Two equal side plates make the lowest arm link of a demolition robot. Design that plate: 120 a year. Positions are (along the link, across it) from the shoulder's axis, in mm.

- Shoulder (0, 0): a steel tube of 52 outside diameter passes through and is welded in.
- Elbow (555, 0) and cylinder ear (567, 86): turned collars with 40 mm spigots are welded in. They are bored for 30 mm pins afterwards.
- Two webs close the link into a box between the plates. The back one's outer face lies at 44 across. The front one's runs from -32 beside the shoulder tube to -25 at 435 along. Both are fillet-welded from outside.
- The plates are 78 apart inside, and the fork in which they swing is 96 wide.

The cylinder pulls at the ear with up to 43.4 kN and pushes with up to 56.1 kN, shared by the two plates. Slewing twists the closed box with up to 3.8 kN m. The breaker at the arm's end shakes it all day.

The fork leaves (96 - 78) / 2 = 9 mm for each plate. I use 8 mm, so 1 mm of air remains on either side. The material is S355, laser-cut flat, which gives the tube and both collars their true places in one cut.

At the ear each plate takes up to 28.1 kN, when the cylinder pushes. A lobe of 38 mm radius round the 40.2 mm hole leaves 17.9 mm of steel on each side: 28,100 / (2 x 17.9 x 8) = 98 MPa. That is modest for S355, as it should be next to a weld that is shaken. The elbow and shoulder have lobes of 44 mm radius.

Between the joints the edges follow the webs and stand 6 mm outside them: at 50 across behind, and in front from -38 at the shoulder to -31 at 415 along. That step is the land for the fillet welds that shut the box against twisting. Wide radii, 90 mm under the ear and 400 mm on the front edge, lead the outline into the lobes without a notch. The holes are 0.2 mm over the tube and the spigots, so the parts slip in for welding.

The part in build123d (millimetres):

```python
"""Arm one side."""

import math
from collections import namedtuple
from build123d import *

LAND, WELD_PLAY = 6, 0.2  # a plate stands so far in from an edge, for its fillet weld; a hole is so much wider than what is welded into it
ARM1_LENGTH = 555
ARM1_EAR = (567, 86)
ARM1_NOSE_R = 44
ARM1_EAR_R = 38
ARM1_KNEE = (415, -25)
ARM_T = 8
PIVOT = 30
BOSS_D = 52
Lobe = namedtuple("Lobe", "centre r")


def outline(*nodes):
    """A face through corners (x, y), rounded corners (x, y, r) and Lobes, round which the edge wraps."""
    nodes = [(Vector(*n.centre), n.r, 0) if isinstance(n, Lobe) else (Vector(n[0], n[1]), 0, n[2] if len(n) > 2 else 0) for n in nodes]
    if sum(a[0].cross(b[0]).Z for a, b in zip(nodes, nodes[1:] + nodes[:1])) < -1e-6:
        nodes.reverse()
    lines = []
    for (a, ra, _), (b, rb, _) in zip(nodes, nodes[1:] + nodes[:1]):
        out = (b - a).normalized().rotate(Axis.Z, -math.degrees(math.acos((ra - rb) / (b - a).length)))
        lines.append([a + out * ra, b + out * rb, out.rotate(Axis.Z, 90)])
    for k, (_, _, r) in enumerate(nodes):
        back = r * math.tan(math.radians(lines[k - 1][2].get_angle(lines[k][2])) / 2)
        lines[k - 1][1] -= lines[k - 1][2] * back
        lines[k][0] += lines[k][2] * back
    edges = []
    for (start, end, way), (following, _, _) in zip(lines, lines[1:] + lines[:1]):
        edges.append(Edge.make_line(start, end))
        if (following - end).length > 1e-6:
            edges.append(Edge.make_tangent_arc(end, way, following))
    return Face(Wire(edges))


def cut(faces, plane=Plane.XY, depth=60):
    """Windows through the piece being built, square to the plane and to depth on both sides of it."""
    add([Solid.extrude(plane.offset(-depth) * face, plane.z_dir * 2 * depth) for face in faces], mode=Mode.SUBTRACT)


def drill(d, points, plane=Plane.XY, depth=60):
    cut([Pos(*p) * Face(Wire.make_circle(d / 2)) for p in points], plane, depth)


def collar_holes(d, points, plane=Plane.XY, depth=60):
    drill(d + 10 + WELD_PLAY, points, plane, depth)


with BuildPart() as side:
    extrude(outline(Lobe((0, 6), 44), (ARM1_KNEE[0], ARM1_KNEE[1] - LAND, 400), Lobe((ARM1_LENGTH, 0), ARM1_NOSE_R), Lobe(ARM1_EAR, ARM1_EAR_R), (440, 50, 90)), ARM_T)
    drill(BOSS_D + WELD_PLAY, [(0, 0)])
    collar_holes(PIVOT, [(ARM1_LENGTH, 0), ARM1_EAR])

result = side.part
```
